Needed: a hinge pin for the toggle of hand crimping pliers, used at two joints in each tool (40,000 a year).

- The outer members are two steel plates, 2.5 mm thick and 6.2 mm apart, with 5 mm bores.
- The inner member is a jaw tail 6.1 mm wide at one joint and a link 6 mm wide at the other, also with 5 mm bores.
- Load: up to 4.55 kN across the pin, from the inner member to both plates.
- Motion: up to 81° each way, once per crimp, for 10,000 crimps, with grease from assembly only.
- Play adds to the crimp's error, so keep it to a few hundredths of a millimetre.
- The pin must not wander out. Plastic covers leave about 15.4 mm between their inner faces.
- It is stood in the first plate by hand, before the second is riveted on.

At 4.55 kN the pin sees 117 MPa in double shear. Treated as a short beam it bends with about 530 MPa, which with the sliding motion calls for a hard alloy steel. I turn it from 42CrMo4, harden it and grind it to 4.97 mm, so that it runs with 0.03 mm of play.

Riveted heads would need soft ends, and a press fit would need different bores. Instead each end has a groove for a bought crescent ring, which snaps on from the side once the plates are joined. The groove is 4 mm in diameter and 0.65 mm wide for a 0.6 mm ring. It starts 0.05 mm outside the plate, beyond the loaded length, so it doesn't weaken the shear planes.

The pin is 14.6 mm long, which leaves a 1 mm land outside each groove and about 0.4 mm to each cover. Both ends are alike and have 0.2 mm chamfers, so it goes in either way round.

The model, in CadQuery:

```python
"""Toggle pin."""

import cadquery as cq

PLATE_T = 2.5
GAP = 6.2
FACE = GAP / 2 + PLATE_T
PLAY = 0.03
PIN_L = 14.6
CHAMFER = 0.2
RING_PLAY = 0.05
GROOVE_Z = FACE + RING_PLAY
TOGGLE_D, TOGGLE_RING = 5, (6.4, 4, 0.6)  # crescent ring for a 5 mm shaft

d = TOGGLE_D
ring = TOGGLE_RING

r, floor, top, end = (d - PLAY) / 2, ring[1] / 2, GROOVE_Z + ring[2] + RING_PLAY, PIN_L / 2

pin = cq.Workplane("XY").circle(r).extrude(end, both=True).faces("|Z").edges().chamfer(CHAMFER)

groove = (
    cq.Workplane("XY")
    .workplane(offset=GROOVE_Z)
    .circle(d)
    .circle(floor)
    .extrude(top - GROOVE_Z)
)

result = pin.cut(groove).cut(groove.mirror("XY"))
```
